- The plain one of two upright posts that guide a tool slide; the other houses the drive.
- Datum: the saddle on which it stands. A split clamp of 30 mm bore and 62 mm height holds the foot, and an equal one the head.
- A fixed brace, 58 mm high, grips the post from 69 mm upward.
- Above it runs a slide block, also 58 mm high, with a PTFE guide ring of 30 mm bore. Travel: 258 mm, from the brace to the upper clamp.
- Load: 150 N sideways at the slide, this post's share of the cut.
- Chips and hand sweat; the sliding surface can't be painted.
- One per bench, one bench a year.

Stacking the neighbours gives the length: the brace ends at 127 mm, then come 258 mm of travel, the 58 mm block and the 62 mm upper clamp, 505 mm in all.

The guide ring needs a smooth surface that can't be painted, so I choose stainless 304, ground to 29.96 mm for a running fit. The post is a tube with a 24 mm bore. It keeps 59 percent of a solid bar's stiffness at 36 percent of its weight, and the saddle has to carry that weight.

With the slide at the top, the load acts 352 mm above the foot clamp. The stress is 150 x 352 / 1,565 = 34 MPa, but the post bends by about 0.5 mm. That is the price of a slim column: fine cuts belong low down, where the bending almost disappears.

The ends are turned square with 0.5 mm chamfers, which lead the post into the clamps and the ring.

The part in FreeCAD (millimetres):

```python
"""Column post."""

import FreeCAD as App
import Part
from FreeCAD import Vector

UP = Vector(0, 0, 1)
RUN = 0.04  # play of a running fit, taken off the shaft
LEAD_IN = 0.5
COLUMN_D = 30
COLUMN_BORE = 24
COLUMN_LEN = 505

bore = COLUMN_BORE
r = (COLUMN_D - RUN) / 2

profile = [
    (bore / 2, 0),
    (r - LEAD_IN, 0),
    (r, LEAD_IN),
    (r, COLUMN_LEN - LEAD_IN),
    (r - LEAD_IN, COLUMN_LEN),
    (bore / 2, COLUMN_LEN),
]
points = [Vector(x, 0, z) for x, z in profile]
section = Part.Face(Part.makePolygon(points + points[:1]))

result = section.revolve(Vector(0, 0, 0), UP, 360)
Part.show(result)
```
